Buyers of this small indoor quadcopter see its top cover first, so it should shine without a second operation. It also shields the flight board. Positions are in mm: x right, y forward from the craft's centre, z above the floor.

- It stands on a deck at z 14.4, half width 13.6 at y 0, from y 21.5 to −23.9.
- Tail: deck opening 5.8 wide, y −21.5 to −19.4. The deck behind it is 0.8 thick; a connector passes below z 12.6.
- Nose: 3.2 hole at y 19; a 1.2 screw comes from below, starting at z 11.5 and reaching 2.4 further.
- Board top at z 16.6, half width 11.4, y ±15.8; screw heads at x ±8.4 reach z 17.6.
- A 1.8 lamp lens at x 0, z 14.9, ending at y −21.2, must shine aft.
- Rotor blades sweep above z 26; stay below z 25.
- The 2.4 GHz radio must work through it.

Glossy ABS from a polished cavity needs no paint and lets the radio through. The skin is about 0.9 mm thick and rises to z 23.1, roughly 3 mm under the blades.

One screw is enough if the tail hooks in first. Two tongues, each 1.4 mm wide, reach 0.7 mm back under the deck's edge. They are 0.8 mm thick and end at z 12.7, just above the connector's path. A 5.6 mm notch in the tail leaves nothing above them, so the mould needs no slide.

At the nose, a boss 2.7 mm across at its tip passes through the deck to z 11.5, with 0.2 mm or more of clearance all round. Its 0.95 mm pilot is 4.5 mm deep at its front and 5.4 mm at its back. For the screw alone 3 mm would do, with room beyond its tip, but above that the boss would be solid: about 2.7 mm of ABS behind the skin, three times the skin's thickness, which would sink and show in the gloss. The pilot is formed by a core pin that is keyed against turning and whose end slopes with the skin; a square end 4.5 mm deep would leave 2 mm above it. The sloped end leaves about 1.1 mm, measured square to the skin, but there is still about 1.5 mm in front of the pilot and behind its end, so the first shots must still be looked at for a faint sink.

The lamp shines through a 2.1 mm arch in the notch's wall. The arch is open at the bottom, so it moulds along the pull too. Two fins flank the notch.

CAD program (build123d, mm):

```python
"""Canopy."""

import math
from functools import cache
from build123d import *

SPLIT_Z = 11.5  # tip of the nose boss, where the screw enters
DECK_Z = 14.4
MOTOR_Z = 23  # a level above the nose's skin, so that the boss runs up into it
WALL = 1
DRAFT = 1
LEAD_IN = 0.3
THROUGH, OVERRUN = 60, 4  # lengths of cuts that run right through, or out of a face
PILOT_D = 0.95
PILOT_FRONT, PILOT_BACK = 4.5, 5.4  # depths at the front and back of the pilot's end, which slopes with the skin so that the gloss doesn't sink
PILOT_MOUTH = 0.2
NOSE_SCREW_Y = 19
CANOPY_ROWS = [(21.1, 1, 14.8), (20.7, 2.7, 15.9), (19.8, 4.6, 17.2), (18.3, 6.6, 18.7), (16, 8.8, 20.3), (13, 10.7, 21.6), (9.5, 12.1, 22.5), (5.5, 13, 23), (1.5, 13.3, 23.1),
               (-2.5, 13.2, 22.8), (-6.5, 12.6, 22.1), (-10.5, 11.4, 21.1), (-14, 9.8, 19.9), (-17.3, 7.9, 18.6), (-20.6, 5.8, 17.1), (-23.6, 3.9, 15.6)]
CANOPY_ROOM_ROWS = [(20.1, 0.9, 14.6), (19.7, 2.4, 15.5), (18.9, 4.1, 16.7), (17.6, 5.9, 18), (15.5, 8, 19.5), (12.6, 9.8, 20.8), (9.3, 11.2, 21.6), (5.4, 12.1, 22.1), (1.5, 12.4, 22.2),
                    (-2.4, 12.3, 21.9), (-6.3, 11.7, 21.2), (-10.2, 10.5, 20.2), (-13.2, 9.2, 19.2), (-15.8, 7.8, 18.2), (-18.2, 6.3, 17.2), (-20.5, 4.8, 16.1)]
CANOPY_FULLNESS, CANOPY_SKIRT = 2.3, 0.6
FIN_ROWS = [(-8, 2.5, 21.2, 6), (-12, 2.7, 20.9, 6.2), (-16, 3, 19.7, 6), (-20, 3.3, 17.9, 5.1), (-23.4, 3.4, 16, 3.8)]  # y, x and level of the crest, x of the outer foot
FIN_CREST_W, FIN_DEPTH = 0.5, 2.3
NOTCH_W, NOTCH_Y = 5.6, -21.4
CANOPY_BOSS_D = 2.7
TONGUE_X = 2
TONGUE_W = 1.4
TONGUE_T = 0.9
TONGUE_REACH = 0.8
LEDGE_T, TONGUE_TIP_T, TONGUE_PLAY = 0.8, 0.8, 0.1  # thin enough for the battery connector to pass below
LAMP_WINDOW_W = 2.1  # the lamp shines aft through the notch's wall
LAMP_Z = 14.9
TAPER = math.tan(math.radians(DRAFT))


def polygon(points, plane=Plane.XY):
    with BuildSketch(plane) as sketch:
        with BuildLine():
            Polyline(*points, close=True)
        make_face()
    return sketch.sketch


def post(d, z0, z1):
    """A round boss that stands on level z0 and narrows with draft to the diameter d at z1."""
    wide = d / 2 + TAPER * abs(z1 - z0)
    with BuildPart() as boss:
        revolve(polygon([(0, z0), (wide, z0), (d / 2, z1), (0, z1)], Plane.XZ), Axis.Z)
    return boss.part


def pilot(front, back):
    """A screw's blind hole, from its countersunk mouth on z = 0 upward to a sloping end."""
    r = PILOT_D / 2
    with BuildPart() as hole:
        revolve(polygon([(0, 0), (r + PILOT_MOUTH, 0), (r, PILOT_MOUTH), (r, back + WALL), (0, back + WALL)], Plane.XZ), Axis.Z)
        split(bisect_by=Plane((0, r, front), z_dir=(0, front - back, -PILOT_D)))
    return hole.part


def dome(rows):
    """A smooth hump along y that reaches a little below the deck."""
    base, sections = DECK_Z - CANOPY_SKIRT, []
    for y, half, top in rows:
        turns = [math.radians(a) for a in range(0, 91, 15)]
        right = [(half * math.cos(t) ** (2 / CANOPY_FULLNESS), base + (top - base) * math.sin(t) ** (2 / CANOPY_FULLNESS)) for t in turns[:-1]]
        with BuildSketch(Plane.XZ.offset(-y)) as section:
            with BuildLine():
                arch = Spline(*right, (0, top), *[(-x, z) for x, z in reversed(right)])
                Line(arch @ 1, arch @ 0)
            make_face()
        sections.append(section.sketch)
    with BuildPart() as hump:
        loft(sections)
    return hump.part


def canopy_skin():
    """The canopy's outside: the hump, two tail fins and the notch between them."""
    with BuildPart() as fin:
        crest = lambda x, z, foot: [(x - FIN_DEPTH, z - FIN_DEPTH), (foot, z - FIN_DEPTH), (x + FIN_CREST_W / 2, z), (x - FIN_CREST_W / 2, z)]
        loft([polygon(crest(x, z, foot), Plane.XZ.offset(-y)) for y, x, z, foot in FIN_ROWS])
        mirror(about=Plane.YZ)
    with BuildPart() as skin:
        add(dome(CANOPY_ROWS))
        add(fin.part)
        with Locations((0, NOTCH_Y, DECK_Z)):
            Box(NOTCH_W, OVERRUN, THROUGH, align=(Align.CENTER, Align.MAX, Align.CENTER), mode=Mode.SUBTRACT)
        split(bisect_by=Plane.XY.offset(DECK_Z))
    return skin.part


def lamp_window():
    """An arch through the notch's wall, open downward."""
    with BuildPart() as window:
        with BuildSketch(Plane.XZ.offset(-NOTCH_Y)):
            with Locations((0, LAMP_Z)):
                Circle(LAMP_WINDOW_W / 2)
                Rectangle(LAMP_WINDOW_W, 2 * WALL, align=(Align.CENTER, Align.MAX))
        extrude(amount=-2 * WALL)
    return window.part


@cache
def make_canopy():
    with BuildPart() as room:
        add(dome(CANOPY_ROOM_ROWS))
        # the screw boss is left standing at the nose
        with Locations((0, NOSE_SCREW_Y)):
            add(post(CANOPY_BOSS_D, MOTOR_Z, SPLIT_Z), mode=Mode.SUBTRACT)
    with BuildPart() as canopy:
        add(canopy_skin())
        add(room.part, mode=Mode.SUBTRACT)
        with Locations((0, NOSE_SCREW_Y)):
            add(post(CANOPY_BOSS_D, DECK_Z, SPLIT_Z))
        with Locations((0, NOSE_SCREW_Y, SPLIT_Z)):
            add(pilot(PILOT_FRONT, PILOT_BACK), mode=Mode.SUBTRACT)
        add(lamp_window(), mode=Mode.SUBTRACT)
        # the tongues point back under the notch, so that they mould without a slide
        catch, front, tip = DECK_Z - LEDGE_T - TONGUE_PLAY, NOTCH_Y + TONGUE_T, NOTCH_Y - TONGUE_REACH
        tongue = [(front, DECK_Z), (NOTCH_Y, DECK_Z), (NOTCH_Y, catch), (tip + LEAD_IN, catch), (tip, catch - LEAD_IN), (tip, catch - TONGUE_TIP_T), (front, catch - TONGUE_TIP_T)]
        for x in (TONGUE_X, -TONGUE_X):
            extrude(polygon(tongue, Plane.YZ.offset(x)), TONGUE_W / 2, both=True)
    return canopy.part


result = make_canopy()
```
